The forked top of a toy's leg slides up and down on a 2.0 mm pin, and this piece keeps it from slipping off the end. The fork is 0.5 mm sheet with a slot 2.1 mm wide between tines 5.8 mm across; outside it the pin steps down to a knurled tip, 1.5 mm thick and 1.5 mm long. Walking presses the leg outward with about 0.15 N, and 100,000 are needed a year.

A force of 0.15 N asks for very little, so a plain pressed ring replaces any clip or riveted end. It is upset and pierced from brass, which gives over the knurl and runs well against a steel leg.

The bore is 1.46 mm, 0.04 mm tight on the tip. The ring is pressed on until it meets the pin's step, so the step and not the operator sets the leg's side play.

It is 3.4 mm across, and its face inside the chamfer covers the slot by 0.5 mm on each side. It is 1.2 mm long, which leaves the last 0.3 mm of the tip free. Both ends have the same 0.15 mm chamfer, so it can be fed either way round.

CAD program (build123d, mm):

```python
"""Retaining ring."""

import math
from build123d import *

BITE = 0.04
WIRE = 1.5
RING_D = 3.4
RING_L = 1.2


def outline(corners):
    """A face through corners (u, v) or (u, v, radius)."""
    if sum(a[0] * b[1] - a[1] * b[0] for a, b in zip(corners, [*corners[1:], corners[0]])) < 0:
        corners = corners[::-1]
    points, ends, edges = [Vector(c[0], c[1]) for c in corners], [], []
    for k, corner in enumerate(corners):
        way_in, way_out = (points[k] - points[k - 1]).normalized(), (points[(k + 1) % len(points)] - points[k]).normalized()
        reach = corner[2] * math.tan(math.radians(way_in.get_angle(way_out)) / 2) if len(corner) > 2 else 0
        ends.append((points[k] - way_in * reach, points[k] + way_out * reach, way_in))
    for (_, last, _), (start, end, way_in) in zip([ends[-1], *ends], ends):
        if (start - last).dot(way_in) < -1e-6:
            raise ValueError(f"no room for the radius near {start}")
        edges += [Edge.make_line(last, start)] if (start - last).length > 1e-6 else []
        edges += [Edge.make_tangent_arc(start, way_in, end)] if (end - start).length > 1e-6 else []
    return Sketch([Face(Wire(edges))])


def lathe_section(steps, bore=0):
    """Half section of a round piece from (diameter, from, to) steps along z."""
    return [(bore / 2, steps[0][1]), *[(d / 2, z) for d, *ends in steps for z in ends], (bore / 2, steps[-1][2])]


def pointed(section, lead=0.15, taper=1):
    """Lead-in chamfers on both ends of a half section, taper times as long as deep."""
    (r0, z0), (r1, z1) = section[1], section[-2]
    return [section[0], (r0 - lead, z0), (r0, z0 + lead * taper), *section[2:-2], (r1, z1 - lead * taper), (r1 - lead, z1), section[-1]]


RING_SECTION = pointed(lathe_section([(RING_D, 0, RING_L)], WIRE - BITE))
section = RING_SECTION

with BuildPart() as piece:
    revolve(Plane.XZ * outline(section), Axis.Z)

result = piece.part
```
